This part closes the left end of a linear axis's carriage, keeps a 4 mm felt in its pocket, and is what the end stops strike.

Datum: the carriage's centreline and load face; depths are downward.
- Carriage end: 220 wide, 56 deep, edges chamfered 4.
- Two M4 threads at ±91, 44.5 deep; heads flush.
- It passes over rods Ø10 at ±61, 43 deep; ribs from ±48 at the foot (48 deep, but 46 at −48, like the floor from there to the rack) and ±52 at the top (32 deep) to ±62.5; and a rack from −33 to −9, its top 25 deep. Nothing may touch, but gaps should keep dust out.
- A Ø25 buffer strikes at +33, 33 deep, with 3 J. A Ø10 steel stop follows at 0, 27 deep, with up to 1.6 kN.
- 300 a year.

A flat plate with an intricate lower edge is quickest to cut by laser, from 4 mm 6061-T6, which is then anodised. Four millimetres are enough to sink the M4 countersunk heads.

The lower edge follows the beam. It leaves 1.5 mm round the rods, over the ribs and outside them, and about 1.4 to 2 mm beside their sloping inner faces. The rack gets 3 mm.

Between rack and ribs the plate comes down to 44 mm. The steel stop therefore lands wholly on it, and the buffer all but its lowest 1.5 mm. The carriage's end wall lies behind, so the plate passes the blow on in compression and needn't resist it in bending.

The sides stand 4 mm inside the carriage's width and the top 4 mm below its load face, in line with its chamfers. The upper outer edge has a 3 mm chamfer.

The part in CadQuery (millimetres):

```python
"""Left cover."""

import cadquery as cq

CLEARANCE = {3: 3.4, 4: 4.5, 5: 5.5, 6: 6.6, 8: 9.0, 10: 11.0}
SUNK_HEAD = 2.24  # ISO 10642: head diameter over thread diameter
RIB_FOOT = 48
RIB_IN = 52
RIB_OUT = 62.5
RIB_TOP = 107
ROD_D = 10
ROD_Y = 61
ROD_Z = 96
RACK_W = 24
RACK_BACK_Y = -33
CARRIAGE_TOP = 139
CARRIAGE_W = 220
CARRIAGE_H = 56
CARRIAGE_CHAMFER = 4
KEEL_DEPTH = 44
RACK_ROOF_DEPTH = 22
TUNNEL_IN = RIB_FOOT - 1
RACK_TUNNEL_Y = (RACK_BACK_Y - 3, RACK_BACK_Y + RACK_W + 3)
ROD_DEPTH = CARRIAGE_TOP - ROD_Z
COVER_T, COVER_CHAMFER, COVER_GAP, COVER_R = 4, 3, 1.5, 2
COVER_SCREW_Y = 91
COVER_SCREW_DEPTH = 44.5

side, top, rib_top = CARRIAGE_W / 2 - CARRIAGE_CHAMFER, -CARRIAGE_CHAMFER, RIB_TOP + COVER_GAP - CARRIAGE_TOP


def cover_outline():
    """Counter-clockwise, as (y, z) of the carriage, without the notches for the rods."""
    rib = [
        (TUNNEL_IN, -KEEL_DEPTH),
        (RIB_IN - 1, rib_top),
        (RIB_OUT + COVER_GAP, rib_top),
        (RIB_OUT + COVER_GAP, -CARRIAGE_H),
        (side, -CARRIAGE_H),
        (side, top),
    ]
    near, far = RACK_TUNNEL_Y
    rack = [(near, -KEEL_DEPTH), (near, -RACK_ROOF_DEPTH), (far, -RACK_ROOF_DEPTH), (far, -KEEL_DEPTH)]
    return [(-y, z) for y, z in rib[::-1]] + rack + rib


# Its inner face lies on x = 0; y and z are the carriage's.
cover = cq.Workplane("YZ").polyline(cover_outline()).close().extrude(-COVER_T)

# Upper corners of the rib and rack tunnels
tunnel_roofs = cq.selectors.BoxSelector(
    (-COVER_T - 1, -side + 1, rib_top - 1), (1, side - 1, -RACK_ROOF_DEPTH + 1)
)
cover = cover.edges("|X").edges(tunnel_roofs).fillet(COVER_R)

# Notches for the rods
rods = (
    cq.Workplane("YZ")
    .pushPoints([(-ROD_Y, -ROD_DEPTH), (ROD_Y, -ROD_DEPTH)])
    .circle(ROD_D / 2 + COVER_GAP)
    .extrude(-COVER_T)
)
cover = cover.cut(rods)

# Upper outer edge
cover = cover.edges(">Z").edges("<X").chamfer(COVER_CHAMFER)

# Countersunk screws, from the outer face
result = (
    cover.copyWorkplane(cq.Workplane("ZY", origin=(-COVER_T, 0, 0)))
    .pushPoints([(-COVER_SCREW_DEPTH, way * COVER_SCREW_Y) for way in (-1, 1)])
    .cskHole(CLEARANCE[4], SUNK_HEAD * 4, 90)
)
```
